- Holds 22 x 47 mm vials, up to 49 mm tall with cap, in one 45° sector of an autosampler's carousel. The user lifts it out by hand, loads it on a bench and puts it back.
- 800 a year, two per instrument.
- Datum: carousel axis, sector centreline, and the top of the carrier plate.
- Carrier: 3 mm thick, with a 4.2 mm hole at 60 mm radius on the centreline and 4.3 mm slots at ±19.5°, open outward from 119 mm radius. Below the datum, 9 mm is free.
- Fixed deck at +22 mm, with a round opening of 126.5 mm radius that the segment should cover.
- The needle can stand at any radius from 68 mm outward. Its tip goes down to +4 mm and must come within 5 mm of the vial's standing face. The raised needle unit ends at +53 mm.
- Caps must stay within 1.5 mm of their place, shared with the drive's errors.
- Water, methanol, acetonitrile and ethanol may spill on it.

Four pockets fit the sector, at 75 and 105 mm radius and 11° either side. At 75 mm their walls stand 2.1 mm apart and 1.3 mm inside the sector's edges, so there is little room to move them inward.

The standing face is at +2 mm. That leaves 2 mm under the needle's lowest tip and 2 mm over the tallest cap. Each pocket narrows from 23.7 to 23.3 mm at its floor, which gives the mould its draft and holds the vial's foot to about 0.6 mm of play a side.

Three pointed pegs find the carrier's holes. They surround the vials' common centre, so the loaded segment also stands on them on the bench. The top plate clears the deck by 1 mm and reaches 2.5 mm past the opening's edge.

At 800 a year moulding pays, and PP bears the solvents. Pocket walls are 1.4 mm and the plate 2.5 mm. The inner wall rises to +35 mm as a handle; its grip ribs need a slide in the mould.

The model, in build123d:

```python
"""Large vial segment."""

from math import cos, radians, sin
from build123d import *

TRAY_R = 129
SEGMENT_TOP = 25.5
SEGMENT_PLATE = 2.5
POCKET = 23.5
SEGMENTS = 8
HANDLE_R = 33
HANDLE_TOP = 35
PEGS, PEG_LONG = [(60, 0), (122, -19.5), (122, 19.5)], 8  # radius and angle; a segment stands on them on the bench
LARGE = (23.7, [(r, a) for r in (75, 105) for a in (-11, 11)])  # 10 ml vials, 22 x 47
STAND = (Align.CENTER, Align.CENTER, Align.MIN)
CUT = Mode.SUBTRACT


def polar(r, angle, z=0):
    return r * cos(radians(angle)), r * sin(radians(angle)), z


def turned(*profile):
    with BuildPart() as piece:
        with BuildSketch(Plane.XZ):
            Polygon(*profile, align=None)
        revolve(axis=Axis.Z)
    return piece.part


def make_segment(d, pockets):
    under, half = SEGMENT_TOP - SEGMENT_PLATE, 180 / SEGMENTS
    with BuildPart() as segment:
        add(turned((HANDLE_R, 0), (HANDLE_R + 2.2, 0), (HANDLE_R + 2.5, under), (TRAY_R, under), (TRAY_R - 0.1, SEGMENT_TOP + 0.6),
                   (TRAY_R - 1.5, SEGMENT_TOP + 0.6), (TRAY_R - 2, SEGMENT_TOP), (HANDLE_R + 2.5, SEGMENT_TOP),
                   (HANDLE_R + 2.2, HANDLE_TOP), (HANDLE_R, HANDLE_TOP)))
        for z in range(12, HANDLE_TOP, 3):  # finger grip
            add(turned((HANDLE_R + 0.5, z - 1.2), (HANDLE_R - 0.8, z - 0.5), (HANDLE_R - 0.8, z + 0.5), (HANDLE_R + 0.5, z + 1.2)))
        with BuildSketch():
            with Locations((1, 0)):
                Polygon((0, 0), polar(200, -half)[:2], polar(200, half)[:2], align=None)
        extrude(amount=HANDLE_TOP, mode=Mode.INTERSECT)
        with Locations(*[polar(r, a) for r, a in pockets]):
            Cone(d / 2 + 1.15, d / 2 + 1.4, under, align=STAND)
            floor = SEGMENT_TOP - POCKET
            add(turned((0, floor), (d / 2 - 0.22, floor), (d / 2, SEGMENT_TOP - 0.5), (d / 2 + 0.5, SEGMENT_TOP), (0, SEGMENT_TOP)), mode=CUT)
        with Locations(*[polar(r, a) for r, a in PEGS]):
            add(turned((0, -PEG_LONG), (0.7, -PEG_LONG), (1.85, 3 - PEG_LONG), (2.15, under), (0, under)))
    return segment.part


result = make_segment(*LARGE)
```
